This is the hidden wall that ties together the front of a rack server case. Datum: centreline, underside of the floor, front of the outer panel.

- Tub: inner sides x ±213.8, stepping inward above z 158.5; floor top z 1.2. Rivets 3.2: sides, depth 27, z 60.5 and 115.5; floor, depth 14, x ±60 and ±180.
- Outer panel: back at depth 1.2, and at 1.7 behind the recess for the controls. Its openings are 149 x 129 at (±128.5, 99) and 129 x 13 at (0, 23.2). Controls pass within x ±47, z 43 to 62. M3 side screws: depth 12.5, z 50.5 and 125.5.
- Rack ears: M4 side screws, depth 27, z 33, 88 and 143, pulled forward with 250 N a side.
- Three cage hangers on top at z 172.5: M3, depth 14, x 0 and ±128.5, each ±25.5; 23 N fore and aft.
- Deck tongues 18 x 1, z 31 to 32, x ±79 and ±192.
- An optional 80 mm fan at (0, 115.6).

Dry indoor air; 3,000 a year.

Every joint at the front meets here, so the wall is a shallow box: 1.0 mm galvanised steel, punched on a turret and bent on a brake, with a flange on each edge. Zinc needs no paint and keeps the riveted faces conductive.

The face stands at depth 5. The side flanges reach depth 34, far enough for the ear screws at 27, and end at z 156.5, below the tub's step. The top flange carries the hangers.

One millimetre of sheet holds too little thread, so each tapped hole has a drawn collar that doubles it to 2 mm. An ear's 250 N is 83 N on each M4 screw.

The bay openings are 1 mm larger than the panel's, so only the panel's edge shows. The controls get a window of 98 x 26. A 76.4 mm hole with four 4.5 mm holes at 71.5 seats the fan.

The tongue slots are 19 x 1.4. Only 1.6 mm of sheet is left between them and the bay openings, so the deck must not be levered upward.

The part in CadQuery (millimetres):

```python
"""Front wall."""

import cadquery as cq

W = 430
H = 176
T = 1.2
TI = 1.0
SIDES = (-1, 1)
LINER = W / 2 - T  # a side wall's inner face
JOGGLE_Z = (158.5, 165)
FRAME_Y, FRAME_TOP, FRAME_FLANGE, FRAME_SIDE = 5, 172.5, 19.5, 34  # front wall
BAY_X = 128.5
BAY_Z = 99
BAY_CUT = (149, 129)  # passes three 5.25-inch bezels of 148 x 42.3
SLIM_Z, SLIM_W, SLIM_H = 23.2, 129, 13  # slim optical drive, 128 x 12.7
VENT_Z = 115.6
PAD_Z = 51
PAD_W = 101
PAD_H = 30
FAN_HOLES = 71.5
FAN_BORE = 76.4
DECK_Z = 32
DECK_TONGUES, DECK_TONGUE = [s * x for s in SIDES for x in (79, 192)], 18
CAGES = (-BAY_X, 0, BAY_X)

# y and z on the side flanges
SIDE_RIVETS = [(27, H / 2 + k * 27.5) for k in SIDES]
PANEL_SCREWS = [(12.5, H / 2 + k * 37.5) for k in SIDES]
EAR_SCREWS = [(27, H / 2 + k * 55) for k in (-1, 0, 1)]
# x and y on the bottom and top flanges
FRONT_RIVETS = [(x, 14) for x in (-180, -60, 60, 180)]
HANGER_SCREWS = [(x + s * 25.5, 14) for x in CAGES for s in SIDES]


def block(half, y0, y1, z0, z1, bends, r):
    """A block whose front edges along the bends are rounded."""
    return (
        cq.Workplane("XY", origin=(0, y0, z0))
        .box(2 * half, y1 - y0, z1 - z0, centered=(True, False, False))
        .edges(f"{bends} and <Y")
        .fillet(r)
    )


half, tall = LINER - 8, (T + 3, JOGGLE_Z[0] - 2)

# bent sheet with top and bottom flanges, and with side flanges
wall = block(half, FRAME_Y, FRAME_FLANGE, T, FRAME_TOP, "|X", 2 * TI).cut(
    block(half, FRAME_Y + TI, FRAME_FLANGE, T + TI, FRAME_TOP - TI, "|X", TI)
)
sides = block(LINER, FRAME_Y, FRAME_SIDE, *tall, "|Z", 2 * TI).cut(
    block(LINER - TI, FRAME_Y + TI, FRAME_SIDE, *tall, "|Z", TI)
)
wall = wall.union(sides)

# openings behind the front panel
openings = (
    cq.Workplane("XZ", origin=(0, FRAME_Y, 0))
    .pushPoints([(s * BAY_X, BAY_Z) for s in SIDES])
    .rect(BAY_CUT[0] + 1, BAY_CUT[1] + 1)
    .pushPoints([(x, DECK_Z - TI + 0.7) for x in DECK_TONGUES])
    .rect(DECK_TONGUE + 1, 1.4)
    .pushPoints([(0, SLIM_Z)])
    .rect(SLIM_W + 2, SLIM_H + 2)
    .pushPoints([(0, PAD_Z)])
    .rect(PAD_W - 3, PAD_H - 4)
    .extrude(-TI)
)
wall = wall.cut(openings)

# seat for an optional 80 mm fan
vent = (
    cq.Workplane("XZ", origin=(0, FRAME_Y, VENT_Z))
    .circle(FAN_BORE / 2)
    .rarray(FAN_HOLES, FAN_HOLES, 2, 2)
    .circle(2.25)
    .extrude(-TI)
)
wall = wall.cut(vent)

# notches in the top flange
wall = wall.cut(
    cq.Workplane("XY", origin=(0, 0, FRAME_TOP))
    .pushPoints([(s * 72, FRAME_FLANGE) for s in SIDES])
    .circle(3)
    .extrude(-TI)
)

# drawn collars on the inside of the flanges
for s in SIDES:
    for seats, d in ((PANEL_SCREWS, 3), (EAR_SCREWS, 4)):
        wall = wall.union(
            cq.Workplane("YZ", origin=(s * (LINER - TI), 0, 0))
            .pushPoints(seats)
            .circle((d + TI) / 2)
            .extrude(-s * TI)
        )
wall = wall.union(
    cq.Workplane("XY", origin=(0, 0, FRAME_TOP - TI))
    .pushPoints(HANGER_SCREWS)
    .circle((3 + TI) / 2)
    .extrude(-TI)
)

# rivet and screw holes, those of the side flanges straight across
for seats, d in ((SIDE_RIVETS, 3.3), (PANEL_SCREWS, 3), (EAR_SCREWS, 4)):
    wall = wall.cut(
        cq.Workplane("YZ").pushPoints(seats).circle(d / 2).extrude(W / 2, both=True)
    )
wall = wall.cut(cq.Workplane("XY").pushPoints(FRONT_RIVETS).circle(3.3 / 2).extrude(5))
wall = wall.cut(
    cq.Workplane("XY", origin=(0, 0, FRAME_TOP + TI))
    .pushPoints(HANGER_SCREWS)
    .circle(3 / 2)
    .extrude(-5)
)

result = wall
```
